Between two raised panels on the side of a machine, a slanting strip of pale steel skin stays visible. The styling wants a dark accent in its lower part, on both sides of the machine.

Origin: the lower right corner of the left panel; x to the right, z up, in mm.

- The left panel's edge runs from (0, 0) to (413, 400). This panel is pulled straight off by hand, so keep at least 8 mm clear of it.
- The right panel's edge runs from (150, -8) to (653, 400).
- The skin behind is flat and painted.
- Expect knocks from shoes and trolleys, and wiping with a damp cloth.
- The other side of the machine is a mirror image.
- 300 a year.

This piece carries no load; it has to stay flat, keep its colour and survive a kick. Black ABS sheet, 3 mm thick, is coloured right through, so a scratch doesn't show pale. It bonds flat to the skin, with no holes.

The outline is a four-sided plate with corners at (103, 86), (150, 26), (314, 192) and (258, 230). Its long sides follow the slant of the gap. It stays about 10 mm or more from the left panel, which leaves the fingers' path free when that panel comes off. The upper left corner is rounded to 20 mm.

Because the plate is flat and the same on both faces, turning it over gives the mirror image. One shape, cut on a router, therefore serves both sides of the machine. A laser would char the edges of ABS and give off poisonous fumes.

CAD program (FreeCAD, mm):

```python
"""Inset. x runs to the right and z up, as in the brief, whose origin lies here at x = -238, z = 122; y = 0 is the middle of the plate's thickness."""

import FreeCAD as App
import Part
from FreeCAD import Vector

SHELL_T = 3  # thickness of the sheet
INSET = [(-135, 208), (-88, 148), (76, 314), (20, 352, 20)]

corners = [Vector(point[0], SHELL_T / 2, point[1]) for point in INSET]
profile = Part.Face(Part.makePolygon(corners + corners[:1]))
plate = profile.extrude(Vector(0, -SHELL_T, 0))

for u, v, radius in [point for point in INSET if len(point) == 3]:
    edges = [e for e in plate.Edges if e.CenterOfMass.distanceToPoint(Vector(u, 0, v)) < 0.01]
    plate = plate.makeFillet(radius, edges)

result = plate
Part.show(result)
```
